A drone's motor stands on a saddle that rests on top of a 20 mm arm tube. The part wanted here holds the saddle down from below.

Positions are from the point where the motor's axis crosses the tube's axis:
- The saddle is 30 mm wide from 20 mm inboard to 18 mm outboard. Farther inboard it is a closed ring, 24 mm across. Its flat underside lies 0.25 mm above the tube's axis.
- It has four M2.5 threads, 8.5 mm deep, at 12.5 mm to each side and 12.5 mm in and out.
- Each side of the saddle has half a window, 10 mm along the arm, which should continue 4 mm below the tube's axis.
- The rotor pulls up with 25 N at proof load and twists with up to 0.72 N·m about its own axis.
- Mass at the arm's end should be low.
- Annual need: 480.

Thrust lifts the saddle off the tube, so this lower half carries it. That is only 25 / 4 = 6 N a screw. The grip against twist and vibration matters more, and it comes from closing a gap. The top faces stop 0.25 mm below the tube's axis, which leaves 0.5 mm to the saddle for the screws to draw on.

I mill it from 6061. The middle is a half round of 24 mm over a 20.05 mm bore, a wall of about 2 mm. Ledges on both sides, down to 9 mm below the axis and 30 mm wide overall, take the screws and blend into the round. M2.5 x 16 screws through them reach 6.75 mm into the saddle's threads.

The length is 35.5 mm, just inside the saddle's, so the grip spreads over nearly all of it. Scallops 2 mm deep take metal from the ledges between the screws, where it does no work. The side windows complete those in the saddle.

The model, in build123d:

```python
"""Motor clamp. Z runs outboard along the arm and Y up, from the point where the motor's axis crosses the tube's."""

from build123d import *

M25_CLEAR = 2.7
CLAMP_PLAY = 0.05
TUBE_D = 20
SADDLE_W = 30
SADDLE_IN = 20
NOSE_D = 24
SPLIT = 0.5  # the gap that the clamp screws close
CLAMP_FROM, CLAMP_TO = -19.5, 16
CLAMP_LEDGE, CLAMP_BLEND = 9, 6.5
SCALLOP_AT, SCALLOP_R, SCALLOP_L, SCALLOP_DEPTH = 14, 8, 7, 2
CLAMP_SCREW_AT = 12.5
SIDE_WINDOW, SIDE_WINDOW_R = (10, 8), 2


def mirrored(*points):
    """Each point in all four quarters."""
    return sorted({(su * u, sv * v) for u, v in points for su in (1, -1) for sv in (1, -1)})


CLAMP_SCREWS = mirrored((CLAMP_SCREW_AT, CLAMP_SCREW_AT))


def side_window():
    with BuildSketch(Plane.YZ) as sketch:
        RectangleRounded(SIDE_WINDOW[1], SIDE_WINDOW[0], SIDE_WINDOW_R)
    return sketch.sketch


def clamp_outline():
    with BuildSketch() as sketch:
        with Locations((0, -SPLIT / 2)):
            Rectangle(SADDLE_W, CLAMP_LEDGE - SPLIT / 2, align=(Align.CENTER, Align.MAX))
        Circle(NOSE_D / 2)
        fillet([v for v in sketch.vertices() if abs(v.Y + CLAMP_LEDGE) < 0.01 and abs(v.X) < NOSE_D / 2], CLAMP_BLEND)
        with Locations((0, -SPLIT / 2)):
            Rectangle(SADDLE_W, NOSE_D, align=(Align.CENTER, Align.MIN), mode=Mode.SUBTRACT)
    return sketch.sketch


def scallop():
    """Relieves the clamp's ledge between its screws."""
    with BuildPart() as cut:
        with BuildSketch(Plane.XZ):
            SlotCenterToCenter(SCALLOP_L, 2 * SCALLOP_R, rotation=90)
            split(bisect_by=Plane.YZ)
        revolve(axis=Axis.Z)
    return cut.part


with BuildPart() as clamp:
    extrude(Pos(0, 0, CLAMP_FROM) * clamp_outline(), CLAMP_TO - CLAMP_FROM, dir=(0, 0, 1))
    Cylinder((TUBE_D + CLAMP_PLAY) / 2, 4 * SADDLE_IN, mode=Mode.SUBTRACT)
    extrude(side_window(), SADDLE_W, both=True, mode=Mode.SUBTRACT)
    with BuildSketch(Plane.XZ):
        with Locations(*CLAMP_SCREWS):
            Circle(M25_CLEAR / 2)
    extrude(amount=NOSE_D, mode=Mode.SUBTRACT)
    with Locations(*[(side * SCALLOP_AT, SCALLOP_DEPTH - SCALLOP_R - CLAMP_LEDGE, 0) for side in (1, -1)]):
        add(scallop(), mode=Mode.SUBTRACT)

result = clamp.part
```
